Join a wafer robot's column tube to the shaft that turns it, against 14 N m of tilt and 12 N m of torque. Shaft end and tube foot lie in one plane, the datum: the shaft is 47 mm outside and 28 mm inside, with six M4 threads on a 39 mm circle from 0° and a 3 mm dowel at 270°; the tube is 94 mm inside and 100 mm outside, with M3 screws 6 mm up at 28, 108, 172, 244 and 316°. A slotted switch at radius 31.5 mm and 90°, open from 10.5 to 4 mm below the datum, must be dark on one whole side of home, and a stop dog with an M4 stud at radius 42 mm must slip 16° either way from 80°. Standoffs (M3) at (−20, ±23) and an earth screw (M4) at radius 32 mm and 30° stand on top, four cables and a vacuum tube come up through the shaft's bore, extraction air passes through, and 200 are built a year.

Shaft and tube must run true to each other, so both seats are turned on one disc of 6061-T6. A 47 mm recess, 2 mm deep, centres the shaft. A 93.9 mm rim centres the tube, which rests on a 2 mm lip. Above the lip, 12 mm of metal takes the radial M3 threads and sinks the M4 heads by 4.5 mm.

The switch's vane is part of the disc: a ring 2 mm thick and 7 mm deep, with half of it milled away. The remaining half keeps the switch dark on one side of home, so the controller knows which way to turn.

The dog's stud runs in an arc slot 4.5 mm wide that spans 16° to each side. Four 8 mm holes between the radial screws give about 200 mm² for the extraction air.

The part in CadQuery (millimetres):

```python
"""Rotating plate. z = 0 is the underside of its lip, 2 mm below the datum at shaft end and tube foot."""

import math
import cadquery as cq

COLUMN_EARTH_R, COLUMN_EARTH_ANGLE = 32, 30  # this plate's earth screw, by radius and angle
FIT = 0.03  # play of a pilot in its seat
EDGE, LEAD_IN = 0.4, 0.3  # chamfers of turned edges, and at the mouths of bored and reamed seats
DOWEL_D = 3
VANE_R, VANE_T, VANE_H = 31.5, 2, 7  # a vane darkens its switch on one whole side of home, so the controller knows which way to go
DOG_SLIP = 16
DOG_M = 4
TURN_STOP_R = 42
TURN_STOP_ANGLE = 260
SHAFT_BORE = 28
COLUMN_D = 100
COLUMN_SEAT = 94
COLUMN_FIT = 0.08
PLATE_LIP, PLATE_T, PLATE_VENT_D, PLATE_VENT_PCD = 2, 14, 8, 77
PLATE_SCREW_ANGLES = (28, 108, 172, 244, 316)
PLUG_POSTS = [(-20, -23), (-20, 23)]
PITCH = {3: 0.5, 4: 0.7}
CLEARANCE = {4: 4.5}
COUNTERBORE = {4: 8}


def polar(r, angle, centre=(0, 0)):
    return centre[0] + r * math.cos(math.radians(angle)), centre[1] + r * math.sin(math.radians(angle))


def ring_of(pcd, count, start=0):
    return [polar(pcd / 2, start + 360 * k / count) for k in range(count)]


def tapped(m, depth):
    """Blind tapped hole down from the origin, with its pilot drill's point."""
    r, pilot_r = m / 2, (m - PITCH[m]) / 2
    pilot_depth = depth + 2 * PITCH[m]
    tip = pilot_depth + pilot_r / math.tan(math.radians(59))
    return (
        cq.Workplane("XZ")
        .polyline([(0, 0), (r, 0), (r, -depth), (pilot_r, -depth), (pilot_r, -pilot_depth), (0, -tip)])
        .close()
        .revolve(360, (0, 0, 0), (0, 1, 0))
    )


SHAFT_TOP_SCREWS = ring_of(39, 6)
SHAFT_DOWEL = ring_of(39, 1, 270)
SHAFT_PILOT = 47
PLATE_SCREW_Z = 8

# half section of the turned piece, with every outer corner chamfered
vane_out, vane_in = VANE_R + VANE_T / 2, VANE_R - VANE_T / 2
lip_r, seat_r = COLUMN_D / 2, (COLUMN_SEAT - COLUMN_FIT) / 2
bore_r, pilot_r = SHAFT_BORE / 2, SHAFT_PILOT / 2
section = [
    (vane_out - EDGE, -VANE_H), (vane_out, -VANE_H + EDGE),
    (vane_out, 0),
    (lip_r - EDGE, 0), (lip_r, EDGE),
    (lip_r, PLATE_LIP - EDGE), (lip_r - EDGE, PLATE_LIP),
    (seat_r, PLATE_LIP),
    (seat_r, PLATE_T - EDGE), (seat_r - EDGE, PLATE_T),
    (bore_r + EDGE, PLATE_T), (bore_r, PLATE_T - EDGE),
    (bore_r, 2 + EDGE), (bore_r + EDGE, 2),
    (pilot_r, 2),
    (pilot_r, EDGE), (pilot_r + EDGE, 0),
    (vane_in, 0),
    (vane_in, -VANE_H + EDGE), (vane_in + EDGE, -VANE_H),
]
plate = cq.Workplane("XZ").polyline(section).close().revolve(360, (0, 0, 0), (0, 1, 0))

# what is left of the ring is the vane
plate = plate.cut(
    cq.Workplane("XY", origin=(0, 0, -VANE_H)).box(COLUMN_D, COLUMN_D, VANE_H, centered=(False, True, False))
)

# the dog slips along this slot
middle = TURN_STOP_ANGLE - 180
start, end = middle - DOG_SLIP, middle + DOG_SLIP
slot_r = CLEARANCE[DOG_M] / 2
inner, outer = TURN_STOP_R - slot_r, TURN_STOP_R + slot_r
slot = (
    cq.Workplane("XY")
    .moveTo(*polar(outer, start))
    .threePointArc(polar(outer, middle), polar(outer, end))
    .threePointArc(polar(slot_r, end + 90, polar(TURN_STOP_R, end)), polar(inner, end))
    .threePointArc(polar(inner, middle), polar(inner, start))
    .threePointArc(polar(slot_r, start - 90, polar(TURN_STOP_R, start)), polar(outer, start))
    .close()
    .extrude(PLATE_T)
)
plate = plate.cut(slot)

# shaft screws, dowel and vents
dowel_hole = DOWEL_D + FIT
plate = (
    plate.faces(">Z").workplane(origin=(0, 0, PLATE_T))
    .pushPoints(SHAFT_TOP_SCREWS).cboreHole(CLEARANCE[4], COUNTERBORE[4], 4.5)
    .pushPoints(SHAFT_DOWEL).cskHole(dowel_hole, dowel_hole + 2 * LEAD_IN, 90)
    .pushPoints(ring_of(PLATE_VENT_PCD, 5, 64)[1:]).hole(PLATE_VENT_D)
)

# plug plate
for x, y in PLUG_POSTS:
    plate = plate.cut(tapped(3, 7).translate((x, y, PLATE_T)))

# earth
plate = plate.cut(tapped(4, 7).translate((*polar(COLUMN_EARTH_R, COLUMN_EARTH_ANGLE), PLATE_T)))

# tube
tube_screw = tapped(3, 8).rotate((0, 0, 0), (0, 1, 0), 90).translate((COLUMN_SEAT / 2, 0, PLATE_SCREW_Z))
for angle in PLATE_SCREW_ANGLES:
    plate = plate.cut(tube_screw.rotate((0, 0, 0), (0, 0, 1), angle))

result = plate
```
